- Holds a road wheel's bearings at the right distance from the plate that carries the axle.
- Datum: the face of that 8 mm steel plate, measured outward along the axle.
- Axle: 19.97 mm diameter, standing still.
- First bearing: 6004, its inner face at 16 mm. The inner ring is 27 mm across its shoulder; the seal and outer ring beyond it turn.
- The wheel's hub turns round the part from 11 mm outward, with a 36 mm bore.
- An M8 screw at the axle's end clamps bearings, spacer and plate together with about 10 kN.
- Wet soil and grit.
- 480 needed each year.

The clamp force must pass through the inner ring only. A plain ring 27 mm across, with 0.5 mm chamfers on its outer edges, touches the bearing out to 26 mm and stays off the turning seal. It leaves 4.5 mm to the wheel's bore.

The length is 16 mm, from plate to bearing. The 20.2 mm bore slips over the axle by hand.

The end faces have 210 mm², so 10 kN gives 48 MPa, a light load for steel. Strength doesn't choose the grade, then, and at 480 a year turning time counts: free-cutting 11SMnPb30 bar suits. Zinc plating protects it from wet soil.

The model, in FreeCAD:

```python
"""Wheel spacer."""

import FreeCAD as App
import Part
from FreeCAD import Vector

WHEEL_U = 24
WHEEL_HUB_L = 9
WHEEL_LIP = 5
BEARING_U = WHEEL_U - WHEEL_HUB_L + WHEEL_LIP
SPACER_D, SPACER_BORE = 27, 20.2
BEAM_T = 8


def ring(bore, d, length, edge=0.5):
    body = Part.makeCylinder(d / 2, length)
    rims = [e for e in body.Edges if isinstance(e.Curve, Part.Circle)]
    body = body.makeChamfer(edge, rims)
    return body.cut(Part.makeCylinder(bore / 2, length + 2, Vector(0, 0, -1)))


def make_wheel_spacer():
    return ring(SPACER_BORE, SPACER_D, BEARING_U - BEAM_T / 2)


result = make_wheel_spacer()
Part.show(result)
```
